Four of these hold the clear lid of a sheet-metal valve box on a robot's arm, one in each corner, which makes 6,000 a year. From the box's centre and underside, the floor is 1.5 mm thick with a 6.6 mm screw hole at (±186, ±86), the walls' inner faces stand at ±198.5 and ±98.5 with a 2 mm bend at their foot, and the lid should lie level with the walls' top at 116 mm. Lid and frame are 5.5 mm thick together and are held by M6 × 16 screws, the floor by M6 × 12; the lid comes off at every valve service.

The post only has to stand square and hold two screws, so I saw it from 20 mm square 6061 bar and tap both ends. No other surface needs machining.

Its length is 116 − 1.5 = 114.5 mm, which puts the lid level with the walls. The 20 mm section leaves 2.5 mm to each wall and just clears the bend, so the post sits flat on the floor. It also gives the lid a broad seat, and the walls keep the post from turning far while a screw is tightened.

Both threads are M6, 14 mm deep. Each screw engages 10.5 mm, or 1.75 diameters, which suits aluminium that is opened and closed often. Both ends are alike, so the post cannot be fitted upside down.

The model, in build123d:

```python
"""Corner post. The origin is the middle of its foot, on the box's floor: 1.5 mm above the box's underside, over a screw hole."""

from collections import namedtuple
from functools import cache
from build123d import *

WAYS = {"+X": (1, 0, 0), "-X": (-1, 0, 0), "+Y": (0, 1, 0), "-Y": (0, -1, 0), "+Z": (0, 0, 1), "-Z": (0, 0, -1)}
Holes = namedtuple("Holes", "mouths d depth kind over", defaults=("drill", 0))


def facing(way, x=0, y=0, z=0):
    """The plane through a point that looks along an axis."""
    return Plane((x, y, z), WAYS["+Y" if "X" in way else "+X"], WAYS[way])


PITCH = {3: 0.5, 4: 0.7, 5: 0.8, 6: 1, 8: 1.25, 10: 1.5, 12: 1.75, 16: 2, 20: 2.5}  # ISO 261
RUN_OUT = 3  # pitches drilled below a thread
LEAD_IN, NOTCH_PILOT = 0.5, 1.5
VALVE_BOX = (400, 200, 116)
VALVE_BOX_T = 1.5
POST_SIDE = 20
POST_H = VALVE_BOX[2] - VALVE_BOX_T
POST_THREADS = Holes([facing("-Z"), facing("+Z", z=POST_H)], 6, 14, "tap")


def outline(points, plane=Plane.XY):
    """A sketch through corners (u, v) or (u, v, radius)."""
    area = sum(a[0] * b[1] - b[0] * a[1] for a, b in zip(points, points[1:] + points[:1]))
    with BuildSketch(plane) as sketch:
        Polygon(*[p[:2] for p in (points if area > 0 else points[::-1])], align=None)
        for u, v, radius in [p for p in points if len(p) == 3]:
            fillet(sketch.vertices().sort_by_distance((u, v, 0))[0], radius)
    return sketch.sketch


def pad(plane, length, width, corner=0):
    with BuildSketch(plane) as sketch:
        RectangleRounded(length, width, corner) if corner else Rectangle(length, width)
    return sketch.sketch


def spin(section, plane=Plane.XY, mode=Mode.ADD):
    """Revolves a half section (radius, height) about the plane's normal."""
    sketch = outline(section, Plane(plane.origin, plane.x_dir, -plane.y_dir))
    return revolve(sketch, Axis(plane.origin, plane.z_dir), mode=mode)


def contour(steps, side=1):
    """The corners (radius, z) of turned steps, each free edge with its lead-in; side -1 for a bore."""
    points = []
    for k, (d, start, end) in enumerate(steps):
        free = [not 0 <= n < len(steps) or side * (d - steps[n][0]) > 4 * LEAD_IN and end - start > 2 * LEAD_IN for n in (k - 1, k + 1)]
        r, broken = d / 2, d / 2 - side * LEAD_IN
        points += [(broken, start), (r, start + LEAD_IN)] if free[0] else [(r, start)]
        points += [(r, end - LEAD_IN), (broken, end)] if free[1] else [(r, end)]
    return points


def half_section(outer, inner):
    """Closes an outer contour over the steps of a bore, or over the axis."""
    return outer + (contour(inner, -1)[::-1] if inner else [(0, outer[-1][1]), (0, outer[0][1])])


@cache
def hole_tool(d, depth, kind, over):
    r = d / 2
    wall = [(r, over), (r, -depth)]
    if kind == "seat":
        wall = [(r + LEAD_IN + 0.2, 0.2), (r, -LEAD_IN), (r, -depth)]
    if kind == "tap":
        wall += [(r - PITCH[d] / 2, -depth), (r - PITCH[d] / 2, -depth - RUN_OUT * PITCH[d])]
    if kind == "ream":
        wall += [(r - 0.1, -depth), (r - 0.1, -depth - 1)]
    if kind == "notch":
        wall = [(r + 0.2, 0.2), (NOTCH_PILOT / 2, NOTCH_PILOT / 2 - r), (NOTCH_PILOT / 2, -depth)]
    with BuildPart() as tool:
        spin(half_section(wall, ()))
    return tool.part


def drill(*patterns):
    for holes in patterns:
        tool = hole_tool(*holes[1:])
        add([mouth.location * tool for mouth in holes.mouths], mode=Mode.SUBTRACT)


with BuildPart() as post:
    extrude(pad(Plane.XY, POST_SIDE, POST_SIDE), POST_H)
    drill(POST_THREADS)

result = post.part
```
